- Front half of a round brass padlock. It carries the engraved face and most of the works.
- Datum: disc centre, with z = 0 on the joint and positive toward the face. Sizes in mm.
- Shackle: 11.1 rod on a 25.5 radius, half its section in this piece. Shut, it runs from −25° to 121°; it opens by sliding 60° clockwise.
- Between shackle and body a 15 gauge must pass.
- Rotor at (0, −13): nose 6.28, ending at z = 8.5; flange 12.4, its top at z = 5.3. A 12.6 wave washer above the flange needs a 0.8 gap.
- Key: 6.25 collar; bit 2.1 thick, reaching 4.1 below the rotor's axis.
- Levers and a moving stump rise to z = 3.8.
- Two 3 m6 dowels, at (−10.6, −25.1) and (13.0, −2.6).
- Three 3 mm fasteners from behind, at (±12.4, 5.4) and (−5.1, −28.9). None may show in front.
- Load: 500 N, half of the pull on the shackle.
- Outline within 80 across, this half within 11 thick. Indoors. 2,000 a year.

The face needs dense ornament on 2,000 pieces a year, so I cast it in brass by lost wax, with the pattern in the die. Every cut opens toward the face and is at most 0.55 mm deep. The joint, channel and holes are machined.

The disc is 71 mm across and this half 9.5 mm thick. A chamber 3.9 mm deep clears the levers and leaves 5.6 mm of face, enough for blind dowel holes and M3 threads. The channel has an 11.6 mm bore, 0.25 mm clear of the rod all round, with 4.2 mm of brass between it and the rim at the joint.

The shackle's tip sits 3.7 mm deep in its horn. This half takes 250 N there, on 3.7 × 5.6 mm: about 12 MPa.

The rotor's hole is 6.35 mm, with a notch reaching 4.5 mm down for the bit. A 13 mm bore ends at z = 6.1 and sets the washer's gap.

The part in CadQuery (millimetres):

```python
"""Case."""

import cadquery as cq
from math import atan2, cos, degrees, radians, sin


def polar(r, angle):
    return cq.Vector(r * cos(radians(angle)), r * sin(radians(angle)), 0)


def heading(way):
    return degrees(atan2(way.y, way.x))


def at(x, y, angle=0):
    """A place in the plane z = 0, turned about z."""
    return cq.Location(cq.Vector(x, y, 0), cq.Vector(0, 0, 1), angle)


BODY_R, FACE_R, EDGE_R = 35.5, 32.2, 0.6
HALF_T = 9.5  # thickness
BEAD_R, BEAD_H = 34.3, 2  # foot and height of the bead on each half
NOTCH_R, NOTCH_Y, HORN_X, HORN_Y, HORN_END = 9.4, 11.7, 10.1, 31.5, (12.8, 33.2)  # each horn's tip is rounded as far as HORN_END
ROTOR_AT = cq.Vector(0, -13, 0)
ROTOR_HOLE, DISH_D, DISH_H = 6.35, 7.2, 0.3  # the rotor's nose and the key's collar both turn in this hole
BIT_WAY_W, BIT_WAY_Y, BIT_WAY_R = 2.5, -4.5, 0.8  # a notch at the hole's foot lets the bit pass
BEAD_NICKS, BEAD_PITCH = 133, 2.4
LEAF_ROWS, LEAVES, LEAF_PITCH = ((6.4, 32.55), (3.6, 33.3)), 56, 5.6  # rows: height of the floor, radius of the tip
FINE, LINE, GROOVE = 0.25, 0.3, 0.55  # width and depth of a punched ring, a gouge mark and an outline
CHASE, GOUGE_R, SCALE_R = 0.4, 4, 2  # depth of the sunk fields; sweep of the gouges
BORDER, HATCH, RIM_PITCH, CORNER_A = 3.2, 2.2, 2.5, 63
BORDER_R = FACE_R - BORDER - GROOVE / 2
RIM_MARKS, NOTCH_MARKS, RIM_TEETH, NOTCH_TEETH = 61, 30, 25, 12
LEAF_OUT = [(2.2, -20.7), (8, -22), (14, -19.8), (20, -13.4), (23, -5), (23.3, 3), (21.4, 11), (16.4, 18)]
LEAF_IN = [LEAF_OUT[-1], (15.7, 8.5), (13.8, 2.2), (9, -2.6), (0, -8.8)]
FISH = [(18.3, 0), (17.4, -6), (14.4, -12), (10.6, -15), (7.2, -14.5), (5.9, -11.6), (7.2, -8.8), (11.5, -6.2), (15.5, -3), (17.9, 0.2)]
FISH_EYES = [(9.6, -11.7, 1.3), (11.9, -9.8, 0.9), (13.5, -8.1, 0.6), (14.8, -6.7, 0.5), (15.9, -5.2, 0.4)]
SCALES_OUT = [(8.9, -17.3), (12.6, -16.1), (16.8, -11.6), (19.5, -4.4), (19.8, 3), (19, 7.5), (18.2, 10.8)]
SCALES_IN = [(16.8, 3.4), (14.9, -0.8), (11.2, -4.4), (6.6, -7.4), (4.8, -10.4), (4.7, -13.6), (5.8, -16.6)]
CROWN = [[(-0.6, -19.4), (0, -22.3), (2.5, -20.6), (2.9, -19), (1.1, -17.4)], [(1.8, -20.7), (5.2, -21.7), (4.7, -18.6), (3.6, -17.4), (2, -19)], [(4.3, -21.5), (8.2, -22), (7.8, -19), (6.8, -17.9), (4.4, -20)]]
STROKES = [(6.8, -24.8, 14, 8), (2.5, -25.1, -50, 1.3), (0.95, -4.3, 35, 2.4), (12.1, 27.6, 120, 3)]  # middle, angle and length
PUNCH_R, SCALLOP_R = 0.52, 1.1
BAR_D = 11.112
SHACKLE_R = 25.5
SHACKLE_PLAY = 0.25
TIP_A, TAIL_A, THROW = 121, -25, 60  # both ends lie inside the body
CHANNEL_R = BAR_D / 2 + SHACKLE_PLAY
CHANNEL_A = (TAIL_A - THROW + 2, TIP_A - 2)
PLATE = 2.28
TRACK_PLAY = 0.2
CHAMBER_R = 31
FRONT_H = 3.9
BLOCK_Y = 0.9
WALL = 2.6
GUIDE_R = 18.2
STUMP_A = 203
PAD_W = 3.4
STUMP_R = GUIDE_R + TRACK_PLAY + PLATE / 2
EDGE_DISTANCE = 1.5  # from a rivet's centre to the nearest edge, in diameters
FLANGE_TOP = 5.3
WASHER_GAP = 0.8
WASHER_BORE = 13
WASHER_SEAT = FLANGE_TOP + WASHER_GAP
ARM, LEVER_A = 19, STUMP_A - 90  # from the pivot to the stump, along the stump's way
PIVOT = polar(STUMP_R, STUMP_A) - polar(ARM, LEVER_A)
LEVER_AT = at(PIVOT.x, PIVOT.y, LEVER_A)
SLIT_AT = at(19, -11.4, -125)
STRIP_T = 0.3
STRIP_ROOT = 1.5
STRIP_R = 3
STRIP_A = 10
STRIP_L = 24
STRIP_ARM = at(STRIP_ROOT, STRIP_R, STRIP_A) * at(0, -STRIP_R)  # where the bend ends
STRIP_FOOT = STRIP_ARM * at(STRIP_L - 5.5, STRIP_T / 2)
DOWEL_D = 3
DOWEL_DEEP = 8.1
DOWELS = [PIVOT, cq.Vector(*(LEVER_AT * SLIT_AT * STRIP_FOOT * at(0, DOWEL_D / 2)).toTuple()[0])]
STUD_D = 3
STUD_PITCH = 0.5
STUD_IN = 5.2
STUD_X, STUD_Y, BOSS_R = 12.4, BLOCK_Y + EDGE_DISTANCE * STUD_D, 2.7
STUDS = [cq.Vector(-STUD_X, STUD_Y, 0), cq.Vector(STUD_X, STUD_Y, 0), polar(29.3, -100)]  # two in the solid beside the notch, one in a boss on the rim
TAP_DEEP, CORE_DEEP = STUD_IN + 2 * STUD_PITCH, STUD_IN + 4 * STUD_PITCH


def along(curve, count, start=0.0, end=1.0):
    """Evenly spaced places on a curve, x pointing to its left."""
    steps = [start + (end - start) * k / (count - 1) for k in range(count)]
    return [cq.Location(curve.positionAt(t), cq.Vector(0, 0, 1), heading(curve.tangentAt(t)) + 90) for t in steps]


def around(r, count, start, pitch):
    """Places on a circle round the origin, x pointing outward."""
    angles = [start + pitch * k for k in range(count)]
    return [cq.Location(polar(r, a), cq.Vector(0, 0, 1), a) for a in angles]


def vee(width, r=0):
    """The section that a chisel cuts into the plane z = 0, at x = r."""
    return [(r - 0.7 * width, 0.4 * width), (r, -width), (r + 0.7 * width, 0.4 * width)]


def punch(r, width=LINE, arc=360):
    """A V-groove round the origin, symmetric about y."""
    ring = cq.Workplane("XZ").polyline(vee(width, r)).close().revolve(arc, (0, 0), (0, 1))
    return ring.val().moved(at(0, 0, 90 - arc / 2))


def mark(length, r=GOUGE_R):
    """The short curved cut of a gouge, along x."""
    return punch(r, LINE, degrees(length / r)).moved(at(0, -r))


def groove(line):
    way = line.tangentAt(0)
    section = cq.Plane(line.positionAt(0), cq.Vector(0, 0, 1).cross(way), way)
    return cq.Workplane(section).polyline(vee(GROOVE)).close().sweep(line, transition="transformed").val()


def polygon(points):
    return cq.Workplane().polyline(points).close()


def recess(outline, shrink=0.5):
    """A sunk field with sloping walls."""
    wire = outline.val()
    centre = cq.Face.makeFromWires(wire).Center()
    floor = wire.translate(-centre).scale(shrink).translate(centre - cq.Vector(0, 0, CHASE))
    return cq.Solid.makeLoft([wire.translate(cq.Vector(0, 0, 0.02)), floor], True)


def notch_edge(inset):
    """The right side of the notch, so far into the face."""
    centre, r = cq.Vector(0, NOTCH_Y, 0), NOTCH_R + inset
    return (
        cq.Workplane()
        .moveTo(0, NOTCH_Y - r)
        .threePointArc(centre + polar(r, -45), (r, NOTCH_Y))
        .lineTo(HORN_X + inset, HORN_Y)
    )


def both_sides(cuts):
    return cuts + [cut.mirror("YZ") for cut in cuts]


def border():
    """The cuts of the hatched border and of the groove inside it."""
    corner = polar(BORDER_R, CORNER_A)
    hatch, short = mark(HATCH).moved(at(0, 0, 180)), mark(HATCH - 0.3)
    cuts = [hatch.moved(place) for place in around(FACE_R - 1.8, RIM_MARKS, RIM_PITCH / 2 - 90, RIM_PITCH)]
    cuts += [short.moved(place) for place in along(notch_edge(1.65).wire().val(), NOTCH_MARKS, 0.015, 0.87)]
    cuts.append(groove(cq.Edge.makeLine(cq.Vector(NOTCH_R + BORDER, NOTCH_Y, 0), corner)))
    return both_sides(cuts) + [
        punch(BORDER_R, GROOVE, 180 + 2 * CORNER_A).moved(at(0, 0, 180)),
        punch(NOTCH_R + BORDER, GROOVE - 0.05, 184).moved(at(0, NOTCH_Y, 180)),
    ]


def ornament():
    """Saw teeth, a leaf edged with punched rings, and two fish among scales."""
    outer, inner, fish, scales_out, scales_in = (
        cq.Edge.makeSpline([cq.Vector(x, y, 0) for x, y in points])
        for points in (LEAF_OUT, LEAF_IN, FISH, SCALES_OUT, SCALES_IN)
    )
    tooth = (
        cq.Workplane()
        .moveTo(0.1, 1.4)
        .threePointArc((-1, 0.3), (-2.6, -0.1))
        .threePointArc((-1.2, -0.75), (0.1, -0.85))
        .close()
    )
    scallop = cq.Solid.makeCone(SCALLOP_R - CHASE, SCALLOP_R + CHASE, 2 * CHASE, cq.Vector(0.95, 0, -CHASE))
    rows = [  # a cut, and the places where it stands
        (recess(tooth), around(BORDER_R, RIM_TEETH, -87, 147.5 / RIM_TEETH)),
        (recess(polygon([(0.1, -0.8), (0.1, 0.8), (-1.3, 0)])), along(notch_edge(BORDER).wire().val(), NOTCH_TEETH, 0.03, 0.78)),
        (recess(polygon([(-0.1, -1.3), (1.8, 0), (-0.1, 1.3)])), along(inner, 9, 0.17, 0.9)),
        (scallop, along(outer, 12, 0.15, 0.9)),
        (punch(PUNCH_R, FINE).moved(at(-1.3, 0)), along(outer, 29, 0.01, 1) + along(inner, 17, 0, 0.92)),
        (mark(2.2, SCALE_R).moved(at(0, 0, 180)), along(scales_out, 19)),
        (mark(1.5, SCALE_R).moved(at(0, 0, 180)), along(scales_in, 14)),
        (mark(0.8).moved(at(-1, 0)), along(fish, 17, 0.19, 0.82)),
    ]
    cuts = [cut.moved(place) for cut, places in rows for place in places]
    start, middle, end = (fish.paramAt(t) for t in (0, 0.55, 1))
    cuts += [groove(line) for line in (outer, inner, fish.trim(start, middle), fish.trim(middle, end))]
    cuts += [punch(r, FINE).moved(at(x, y)) for x, y, r in FISH_EYES]
    cuts += [mark(length, FACE_R).moved(at(x, y, angle + 180)) for x, y, angle, length in STROKES]
    cuts += [recess(polygon(points), 0.75) for points in CROWN]
    return border() + both_sides(cuts) + [punch(PUNCH_R, FINE).moved(at(0, -7.1))]


def chamber(depth):
    """The room for the works. Its end wall stands 0.9 clear of the stump when the shackle is open"""
    pad = (
        cq.Workplane()
        .moveTo(BODY_R / 2, -PAD_W - BODY_R / 2)
        .rect(BODY_R, BODY_R)
        .extrude(depth)
        .rotate((0, 0, 0), (0, 0, 1), STUMP_A - THROW)
    )
    boss = cq.Workplane(cq.Plane(STUDS[-1], STUDS[-1], cq.Vector(0, 0, 1))).circle(BOSS_R).extrude(depth)
    block = (
        cq.Workplane()
        .circle(GUIDE_R)
        .extrude(depth)
        .union(cq.Workplane().rect(BODY_R, BODY_R, centered=False).extrude(depth))
        .cut(cq.Workplane().moveTo(0, BLOCK_Y - BODY_R / 2).rect(2 * BODY_R, BODY_R).extrude(depth))
        .union(pad)
        .union(cq.Workplane().moveTo(0, NOTCH_Y).circle(NOTCH_R + WALL).extrude(depth))
        .union(boss)
    )
    room = cq.Workplane(cq.Plane((0, 0, 0), (0, 1, 0), (0, 0, 1))).circle(CHAMBER_R).extrude(depth)
    return room.cut(block).edges("|Z").fillet(0.8)


def half_body(depth):
    """What both halves share: rim, notch, chamber and channel."""
    body = (
        cq.Workplane("XZ")
        .moveTo(FACE_R, HALF_T)
        .lineTo(0, HALF_T)
        .lineTo(0, 0)
        .lineTo(BODY_R, 0)
        .lineTo(BODY_R, BEAD_H - 1.2)
        .radiusArc((BEAD_R, BEAD_H), -1.2)
        .close()
        .revolve(360, (0, 0), (0, 1))
    )
    notch = (
        notch_edge(0)
        .tangentArcPoint(HORN_END, relative=False)
        .lineTo(HORN_END[0], BODY_R + 1)
        .lineTo(0, BODY_R + 1)
        .close()
        .extrude(HALF_T)
    )
    notch = notch.union(notch.mirror("YZ"))
    body = body.cut(notch).faces(">Z").edges().fillet(EDGE_R)
    channel = (
        cq.Workplane("XZ")
        .moveTo(SHACKLE_R, 0)
        .circle(CHANNEL_R)
        .revolve(CHANNEL_A[1] - CHANNEL_A[0], (0, 0), (0, 1))
        .rotate((0, 0, 0), (0, 0, 1), CHANNEL_A[0])
    )
    body = body.cut(chamber(depth)).cut(channel)
    for end in CHANNEL_A:
        ball = cq.Workplane("XZ", origin=(SHACKLE_R, 0, 0)).sphere(CHANNEL_R)
        body = body.cut(ball.rotate((0, 0, 0), (0, 0, 1), end))
    return body


def chasing(pattern):
    """All that is cut into the outside of a half: the face's pattern, nicks in the bead, and two rows of leaves round the rim."""
    def round_rim(cut, r, count, pitch):
        return [cut.moved(place) for place in around(r, count, -90 - pitch * (count - 1) / 2, pitch)]

    nick = (
        cq.Workplane(origin=(0, 0, -1.8))
        .polyline([(-0.2, 0), (0.4, -0.4), (0.4, 0.4)])
        .close()
        .extrude(2 * 1.8)
        .val()
        .moved(cq.Location(cq.Vector(0, 0, BEAD_H - 1.2), cq.Vector(0, 1, 0), -35))
    )
    cuts = round_rim(nick, BODY_R - 0.05, BEAD_NICKS, BEAD_PITCH)
    for row, (z, r) in enumerate(LEAF_ROWS):  # open toward the face
        leaf = cq.Workplane(origin=(0, 0, z)).polyline([(0, 0), (0.8, -1.6), (0.8, 1.6)]).close().extrude(HALF_T).val()
        cuts += round_rim(leaf, r, LEAVES - row, LEAF_PITCH)
    return cuts + [cut.moved(cq.Location(cq.Vector(0, 0, HALF_T))) for cut in pattern]


dish = cq.Solid.makeCone(DISH_D / 2 - 2 * DISH_H, DISH_D / 2, DISH_H, ROTOR_AT + cq.Vector(0, 0, HALF_T - DISH_H))
bit_way = (
    cq.Workplane(origin=ROTOR_AT)
    .moveTo(0, BIT_WAY_Y / 2)
    .rect(BIT_WAY_W, -BIT_WAY_Y)
    .extrude(HALF_T)
    .edges("|Z")
    .fillet(BIT_WAY_R)
)

case = (
    half_body(FRONT_H)
    .cut(dish)
    .cut(cq.Workplane(origin=ROTOR_AT).circle(ROTOR_HOLE / 2).extrude(2 * HALF_T))
    .cut(cq.Workplane(origin=ROTOR_AT).circle(WASHER_BORE / 2).extrude(WASHER_SEAT))
    .cut(bit_way)
    # blind holes for dowels and rivets
    .cut(cq.Workplane().pushPoints(DOWELS).circle(DOWEL_D / 2).extrude(DOWEL_DEEP))
    .cut(cq.Workplane().pushPoints(STUDS).circle(STUD_D / 2).extrude(TAP_DEEP))
    .cut(cq.Workplane().pushPoints(STUDS).circle((STUD_D - STUD_PITCH) / 2).extrude(CORE_DEEP))
)

result = case.cut(cq.Workplane().newObject(chasing(ornament())))
```
